Inside a robot's base, the incoming cables need a wall of connectors that faces the rear opening. Datum: shoulder axis at table level, x to the rear.

The bracket hangs on two cast ears with M4 threads at x 63, y ±42, whose faces look down at z 9. It goes in through a hatch underneath, 110 mm wide. The shoulder drive reaches x 53.5, and the deck above is at z 145.

On its rear face, near x 78, it carries:
- a circuit board, 48 × 84, centre y 20, z 62; four standoffs at ±19.5, ±37.5
- a power socket, centre y -20, z 50; body 23 × 35 through the wall, M4 studs 24 above and below
- an earth bar, centre y -40, z 62; M4 studs 37 above and below
- a backup cell, 50 long, Ø14.5, stuck on at y 27, z 115.

Plugging in pushes with about 50 N. Dry; 1,200 a year.

All the connectors share one plane and the ears give another at right angles, so this is one sheet with one bend: 1.9 mm galvanised steel, cut by laser. The zinc saves painting and leaves bare metal for the earth, and the sheet takes pressed-in studs and standoffs.

The upright is 96 mm wide, which passes the 110 mm hatch and holds board, socket and earth bar side by side. It rises 99 mm from the foot's underside. Only a 26 mm wide tab goes on to 119 mm, for the cell, and it still ends 19 mm under the deck.

The foot turns forward under the ears and stops at x 56, 2.5 mm short of the drive. Its two holes are Ø4.8, for some adjustment. The socket's cut-out is 0.3 mm larger than its body all round.

A push of 50 N at the socket, 40 mm above the bend, gives 2,000 N mm on a section modulus of 58 mm³, or 35 MPa.

The part in CadQuery (millimetres):

```python
"""Connector bracket.

Its own x points down, from the foot's underside at the brief's z 7.1. Its z points to the rear,
from the upright's front face at the brief's x 76. Its y is the brief's.
"""

import cadquery as cq

CLEAR = {3: 3.4, 4: 4.5, 5: 5.5, 6: 6.6, 8: 9}
PANEL_SHEET = 1.9
EARS = [(63, -42), (63, 42)]
BRACKET_X, BRACKET_W, BRACKET_H, BRACKET_FOOT, BRACKET_BEND, BRACKET_WINDOW = 76, 96, 99, 18, 2, (32, 58)  # it faces the rear opening
BOARD_AT = (20, 55)
STANDOFF_D = 4.2
BOARD_SCREWS = [(x, y) for x in (-19.5, 19.5) for y in (-37.5, 37.5)]
POWER_AT = (-20, 43)
POWER_BODY = (23, 35)
POWER_STUDS = (-24, 24)
BAR_AT = (-40, 55)
BAR_STUDS = [(0, -37), (0, 37)]
CELL_AT = (27, 108)
CELL_TAB = (26, 22)


def holes(places, d):
    return cq.Workplane("XY").pushPoints(places).circle(d / 2).extrude(PANEL_SHEET)


def rounded_plate(place, length, width, radius):
    return (
        cq.Workplane("XY")
        .box(length, width, PANEL_SHEET, centered=(True, True, False))
        .edges("|Z")
        .fillet(radius)
        .translate((place[0], place[1], 0))
    )


BRACKET_BEND_X = -PANEL_SHEET - BRACKET_BEND


def on_bracket(middle, *offsets):
    """Places across and up the bracket, in its own axes."""
    return [(-middle[1] - up, middle[0] + across) for across, up in offsets or [(0, 0)]]


def bracket_upright():
    upright = (
        cq.Workplane("XY")
        .box(BRACKET_H + BRACKET_BEND_X, BRACKET_W, PANEL_SHEET, centered=(False, True, False))
        .translate((-BRACKET_H, 0, 0))
        .edges("|Z and <X")
        .fillet(3)
    )
    tab_at = on_bracket(CELL_AT, (0, -CELL_TAB[1] / 2))[0]
    upright = upright.union(rounded_plate(tab_at, 2 * CELL_TAB[1], CELL_TAB[0], 3))
    upright = upright.cut(holes(on_bracket(BOARD_AT, *BOARD_SCREWS), STANDOFF_D))
    upright = upright.cut(
        holes(on_bracket(POWER_AT, *[(0, up) for up in POWER_STUDS]) + on_bracket(BAR_AT, *BAR_STUDS), 4)
    )
    for middle, (across, up), radius in ((BOARD_AT, BRACKET_WINDOW, 6), (POWER_AT, [size + 0.6 for size in POWER_BODY], 1)):
        upright = upright.cut(rounded_plate(on_bracket(middle)[0], up, across, radius))
    return upright


def bracket_foot():
    foot = (
        cq.Workplane("XY")
        .box(PANEL_SHEET, BRACKET_W, BRACKET_FOOT, centered=(False, True, False))
        .translate((-PANEL_SHEET, 0, -BRACKET_BEND - BRACKET_FOOT))
        .edges("|X and <Z")
        .fillet(3)
    )
    ears = (
        cq.Workplane("YZ", origin=(-PANEL_SHEET, 0, 0))
        .pushPoints([(y, x - BRACKET_X) for x, y in EARS])
        .circle((CLEAR[4] + 0.3) / 2)
        .extrude(PANEL_SHEET)
    )
    return foot.cut(ears)


bend = (
    cq.Workplane("YZ", origin=(BRACKET_BEND_X, 0, 0))
    .center(0, PANEL_SHEET / 2)
    .rect(BRACKET_W, PANEL_SHEET)
    .revolve(
        90,
        (0, -BRACKET_BEND - PANEL_SHEET / 2, 0),
        (1, -BRACKET_BEND - PANEL_SHEET / 2, 0),
    )
)

result = bracket_upright().union(bend).union(bracket_foot())
```
